This bar crosses the underside of a guitar's soundboard between neck and soundhole, and keeps the top from sinking there. Measure from the middle of the bar, on the soundboard's underside.

- The underside is flat for 38 mm each side, then curves toward the bar's free edge on a 3,500 mm radius.
- The sides' inner faces are 138 mm away at each end. Linings 4 mm thick run along them, reach 14 mm below the datum, and can be notched for the bar.
- The hole's edge is 12.5 mm off. Reinforcing patches beside the hole begin 4.5 mm from the bar's centre line; another, on the neck side, ends 22 mm from it.

The strings turn the neck's end into the body, which loads the bar with 70 N at mid-span for the guitar's whole life. Keep it light, as it moves with the top. Humidity is 45 to 55%. 5,000 a year.

Stiffness for little mass points to spruce with its grain along the bar. The patches limit the width, so the height does the work: 7 mm wide leaves 1 mm to the patches, and 14 mm high gives the stiffness.

Taking the bar alone, without help from the soundboard, 70 N over 275 mm gives 4,800 N mm at the middle. Divided by 7 × 14²/6 = 229 mm³, that is 21 MPa, which suits spruce along the grain.

Bending falls toward the ends, so the height does too. A scallop of 100 mm radius takes it down to about 5 mm for the last 12 mm. The low ends also need only a shallow notch in the linings.

The bar is 275 mm long, which leaves about 0.6 mm to each side, so it cannot push the sides out. The glued edge is routed to the soundboard's arch, so that clamping does not flatten the top.

The part in CadQuery (millimetres):

```python
"""Upper harmonic bar. Lies on its side. The arched edge at y = 0 is glued; the scalloped ends go into the linings."""

from math import copysign, cos, floor, radians, sin, sqrt
import cadquery as cq

OUTLINE = [(33, 120, 33), (5, 85, 70), (5, 230, 11), (5, 65, -59), (49, 145, 28), (5, 120, 79), (5, 275, 18)]
ARCH_R, ARCH_FLAT = 3500, 76  # top and back are flat over the blocks, and arch 3 mm across the lower bout
SIDE_T = 3  # three veneers
TOP_BARS, TOP_BAR_W, TOP_BAR_H = (-92, -201), 7, 14
BAR_END_H, BAR_END_L, SCALLOP_R = 5, 12, 100


def rim(inset):
    """The treble half of the outline, from the neck to the tail, so far inside the sides' outer face."""
    line = cq.Workplane("XY").moveTo(0, -inset)
    way = 0
    for straight, radius, angle in OUTLINE:
        chord = 2 * (radius - inset * copysign(1, angle)) * sin(radians(abs(angle) / 2))
        chord_way = radians(way - angle / 2)
        line = line.polarLine(straight, way).tangentArcPoint((chord * cos(chord_way), chord * sin(chord_way)))
        way -= angle
    return line.hLineTo(0).close().val()


def crossing(inset, y):
    """How far from the centre line the rim is at y."""
    across = cq.Edge.makeLine(cq.Vector(0, y, 0), cq.Vector(500, y, 0))
    return across.intersect(cq.Face.makeFromWires(rim(inset))).BoundingBox().xmax


def sag(x):
    """How far the soundboard has fallen at x. The back rises alike."""
    return ARCH_R - sqrt(ARCH_R**2 - max(abs(x) - ARCH_FLAT / 2, 0) ** 2)


def bar_end(y, width):
    """Half the bar's length, and how far its end reaches into the body."""
    end = floor(2 * min(crossing(SIDE_T, y + edge) for edge in (-width / 2, width / 2)) - 0.5) / 2
    return end, sag(end) + BAR_END_H


y = TOP_BARS[0]
width = TOP_BAR_W
high = TOP_BAR_H

end, low = bar_end(y, width)
scallop = sqrt(SCALLOP_R**2 - (SCALLOP_R - high + low) ** 2)
bar = (
    cq.Workplane("XY")
    .moveTo(0, 0)
    .lineTo(ARCH_FLAT / 2, 0)
    .tangentArcPoint((end, -sag(end)), relative=False)
    .lineTo(end, -low)
    .lineTo(end - BAR_END_L, -low)
    .tangentArcPoint((end - BAR_END_L - scallop, -high), relative=False)
    .lineTo(0, -high)
    .mirrorY()
    .extrude(width / 2, both=True)
)

result = bar
```
